- Part of a robot joint's holding brake: it is what a pin catches when power fails.
- It sits loosely on a Ø35 motor shaft, clamped between two Ø48 bronze washers that turn with the shaft. They let it slip at 4.6 N m.
- Zero is its lower face. The pin's head is Ø9 and 2.5 mm high, its centre 40.2 mm from the shaft's axis. At rest the head's top lies at −0.7 mm; it then rises by 3 mm.
- The pin may come up at any angle and must find a gap. The motor may then turn no more than 60° before it is held, in either direction.
- Light oil mist, no maintenance. Inertia on the motor shaft should stay low.
- Yearly need: 6,000.

A limit of 60° of free turn means at least six catches round the edge. Six arms are also the fewest, and leave the widest gaps for the pin.

The arms reach 38 mm from the axis. The pin's head comes in to 40.2 − 4.5 = 35.7 mm, so they overlap by 2.3 mm. The solid disc ends at 29 mm, well clear of the head.

At 2 mm thick, the star lies wholly within the height of the raised head. Each arm is 5 mm wide. The slip torque puts 4.6 / 0.037 = 124 N on its tip, and at the root, 8.5 mm away, that bends it with about 127 MPa. Repeated blows dent soft edges, so the C45 blank is hardened after stamping. Corners are rounded by 1 mm, which eases both the punch and the root stress.

The Ø35.1 bore lets the star turn on the shaft. Its plain faces do the slipping.

The model, in CadQuery:

```python
"""Large brake star."""

import cadquery as cq

STAR = 2
STAR_ARMS, STAR_ARM = 6, 5

shaft_tail = 35
star_r = 38
catch_angle = 180

root = star_r - star_r // 4
star = (
    cq.Workplane("XY")
    .circle(root)
    .extrude(STAR)
    .polarArray(star_r * 3 / 4, 0, 360, STAR_ARMS)
    .rect(star_r / 2, STAR_ARM)
    .extrude(STAR)
    .edges("|Z")
    .fillet(1)
    .faces(">Z")
    .workplane(origin=(0, 0, 0))
    .hole(shaft_tail + 2 * 0.05)
    .rotate((0, 0, 0), (0, 0, 1), catch_angle + 180 / STAR_ARMS)
)

result = star
```
